- Keeps spray and wind off the instruments on top of a small open boat's console; the driver looks through and over it.
- Instruments: up to about 175 mm tall.
- Mounting face: the console's HDPE front, leaning back 8°, flat over a width of 470 mm.
- Three M6 threaded inserts in a level row, 180 mm apart, 55 mm below the console's top edge.
- A hatch cover begins 143 mm below that edge.
- Load: a hand pushing with 100 N at the top.
- Tropical sun, salt, temperature swings of 40 K.
- Ten a year.

It must be clear and stand sun for years, so I choose acrylic. The laser cuts it in one pass and leaves a clear edge. It stays flat, so it needs no form.

The foot is 464 mm wide, just inside the flat of the console, and ends 80 mm below the top edge, clear of the hatch. The sheet rises 205 mm above the edge, over the tallest instrument, and narrows to 440 mm. Its upper corners have 60 mm radii, since people hold on near them.

A push of 100 N at the top acts 260 mm above the screws. Across 5 mm of sheet, less the holes, that is about 14 MPa, well below acrylic's 70.

HDPE grows more than acrylic: about 0.6 mm at each outer screw over 40 K. The holes are 7.5 mm, which gives 0.75 mm each way.

CAD program (build123d, mm):

```python
"""Windscreen."""

from build123d import *

FLOAT_HOLE = 7.5  # for M6 screws into a moulding, which grows with heat
SCREEN_SCREWS, SCREEN_T = [(x, -55) for x in (-180, 0, 180)], 5

with BuildPart() as screen:
    with BuildSketch() as outline:
        Polygon((-232, -80), (232, -80), (220, 205), (-220, 205), align=None)
        fillet(outline.vertices().group_by(Axis.Y)[-1], 60)
        fillet(outline.vertices().group_by(Axis.Y)[0], 10)
        with Locations(*SCREEN_SCREWS):
            Circle(FLOAT_HOLE / 2, mode=Mode.SUBTRACT)
    extrude(amount=SCREEN_T)

result = screen.part
```
